At the rod end of a small toy air cylinder, a cap has to guide a 4 mm rod, hold its seal and let air in. All heights count from the end of the barrel. This is clear polycarbonate, 15 mm outside, 13 mm in bore, with a mouth that opens to 13.5 mm over 0.8 mm. The seal is an O-ring of 4 x 1.5 mm, shut in by a clear polycarbonate disc of 7.4 mm diameter that goes 1 mm deep into the cap. A headed stud (head 4 mm, neck 2.9 mm, 3 mm high) may hold the cylinder from the side, at height 3 mm. Air enters by a conical nipple on another side, 6 mm long, tapering from 3.1 mm at 0.7 mm from the cap's side to 2.6 mm at its tip. The rod's end piece comes down to height 13 mm. At full stroke the piston's sealing lip stops 1.8 mm inside the barrel, and its hub, 7.6 mm wide, 0.5 mm inside. The cap stands 4 bar, 53 N, and cannot be opened; 90,000 are made a year.

Everything crowds round the first 6 mm: seal, port and stud. I put the nipple on one side at height 3 mm and a groove at the same height on each of the other three, so the cylinder can be held from any of them.

The seal's seat is 6.4 mm wide. This leaves 1.2 mm for a 1.5 mm cord, a squeeze of 20%. Above it the rod runs in a 4.2 mm bore up to height 9.2 mm, a guide of 6.3 mm.

Round that guide the cap is an open box with 1.5 mm walls, 10.5 mm high, 2.5 mm short of the rod's end piece. Solid, it would sink and pull the bore out of round.

Black polycarbonate lets a laser weld both clear pieces to it. The spigot, 1.7 mm high, gives about 65 mm2, so 53 N loads it with 0.8 MPa. The mould pulls along the nipple.

The part in build123d (millimetres):

```python
"""Rod cap."""

import functools
import math
from build123d import *

GRID = 15
HALF = GRID / 2
TIGHT = 3.92  # the stud's grooves; like the stud, they need tools tuned to 0.03
RUN = 4.2  # bores that run
MOUTH = 3
GROOVE_AT = 2
ROUND_DEEP, FLAT_DEEP = 4, 3.1
DRAFT = 0.5
LASER_FIT = 0.03  # a side: the press that holds a clear piece on a black one while a laser welds them through it
BORE = 13
ROD_CAP = 10.5
BARREL_MOUTH, BARREL_LEAD, SPIGOT_HIGH, SPIGOT_BORE = 13.5, 0.8, 1.7, 11
PORT_Y = 4.7
ROD_PORT_Z = 3
ROD_SEAL_SEAT = 6.4
ROD_SEAL_DEEP = 2.9
RETAINER_D = 7.4
RETAINER_THICK = 1
NIPPLE_ROOT, NIPPLE_TIP, NIPPLE_WAY = 3.1, 2.6, 0.7
NIPPLE_LONG = 6
NIPPLE_FOOT = 0.7
LOW = (Align.CENTER, Align.CENTER, Align.MIN)
HIGH = (Align.CENTER, Align.CENTER, Align.MAX)
X, Y, Z = Vector(1, 0, 0), Vector(0, 1, 0), Vector(0, 0, 1)


def sin(degrees):
    return math.sin(math.radians(degrees))


def facing(at, z, y=Y):
    """A place at a point, with its z and y along the given ways."""
    return Plane(at, x_dir=y.cross(z), z_dir=z).location


def outline(*corners):
    """A closed figure through its corners, whichever way round they are given."""
    turn = sum(a[0] * b[1] - b[0] * a[1] for a, b in zip(corners, corners[1:] + corners[:1]))
    with BuildSketch() as figure:
        Polygon(*(corners if turn > 0 else corners[::-1]), align=None)
    return figure.sketch


def turned(*corners):
    """The solid of a profile (radius, height) about z."""
    with BuildPart() as solid:
        with BuildSketch(Plane.XZ):
            add(outline(*corners))
        revolve(axis=Axis.Z)
    return solid.part


@functools.cache
def groove(length, deep=ROUND_DEEP):
    """The room of a groove for the stud, along y, under z = 0."""
    with BuildPart() as room:
        with BuildSketch(Plane.XZ):
            with Locations((0, -GROOVE_AT)):
                Circle(TIGHT / 2)
            Rectangle(MOUTH, 2 * GROOVE_AT)
            with Locations((0, -deep)):
                Rectangle(GRID, GRID, align=(Align.CENTER, Align.MAX), mode=Mode.SUBTRACT)
        extrude(amount=length / 2, both=True)
    return room.part


@functools.cache
def nipple():
    """A conical nipple on z = 0, without its airway."""
    r = NIPPLE_ROOT / 2
    return turned((0, -0.5), (r + 0.5, -0.5), (r + 0.5, 0), (r, NIPPLE_FOOT), (NIPPLE_TIP / 2, NIPPLE_LONG), (0, NIPPLE_LONG))


FLIP = Rot(180, 0, 0)


def cap_spigot():
    """It seats in the barrel's mouth and bore, and is welded all round: 65 mm2 for the 53 N of 4 bar."""
    root, r = BARREL_MOUTH / 2 + LASER_FIT, BORE / 2 + LASER_FIT
    return turned((SPIGOT_BORE / 2, 0), (root, 0), (r, BARREL_LEAD), (r, SPIGOT_HIGH - 0.1), (r - 0.1, SPIGOT_HIGH), (SPIGOT_BORE / 2 + 0.05, SPIGOT_HIGH))


def cap_block(high):
    """A cap's square body on z = 0; its sides on y have draft from x = 0."""
    edge = HALF * (1 - sin(DRAFT))
    with BuildPart() as block:
        with BuildSketch():
            add(outline((-HALF, -edge), (0, -HALF), (HALF, -edge), (HALF, edge), (0, HALF), (-HALF, edge)))
        extrude(amount=high)
    return block.part


floor = ROD_PORT_Z + 3.2
with BuildPart() as cap:
    add(cap_block(ROD_CAP), rotation=(0, 0, 90))
    with Locations(FLIP):
        add(cap_spigot())
    with BuildSketch(Plane.XY.offset(ROD_CAP)):
        Rectangle(GRID - 3, GRID - 3)
    extrude(amount=floor - ROD_CAP, taper=DRAFT, mode=Mode.SUBTRACT)
    add(turned((0, floor), (3.4, floor), (3.2, floor + 3), (0, floor + 3)))
    with Locations(*(facing(way * HALF + ROD_PORT_Z * Z, way, way.cross(Z)) for way in (X, Y, -X))):
        add(groove(GRID, FLAT_DEEP), mode=Mode.SUBTRACT)
    for d, deep in ((RETAINER_D - 2 * LASER_FIT, RETAINER_THICK), (ROD_SEAL_SEAT, ROD_SEAL_DEEP), (RUN, ROD_CAP)):
        Cylinder(d / 2, deep, align=LOW, mode=Mode.SUBTRACT)
    with Locations(facing((0, -HALF, ROD_PORT_Z), -Y, Z)):
        add(nipple())
    with Locations(facing((0, -PORT_Y, ROD_PORT_Z), -Y, Z)):
        Cylinder(NIPPLE_WAY / 2, GRID, align=LOW, mode=Mode.SUBTRACT)
    with Locations((0, -PORT_Y, ROD_PORT_Z + 0.8)):
        Cylinder(0.7, ROD_CAP, align=HIGH, mode=Mode.SUBTRACT)

result = cap.part
```
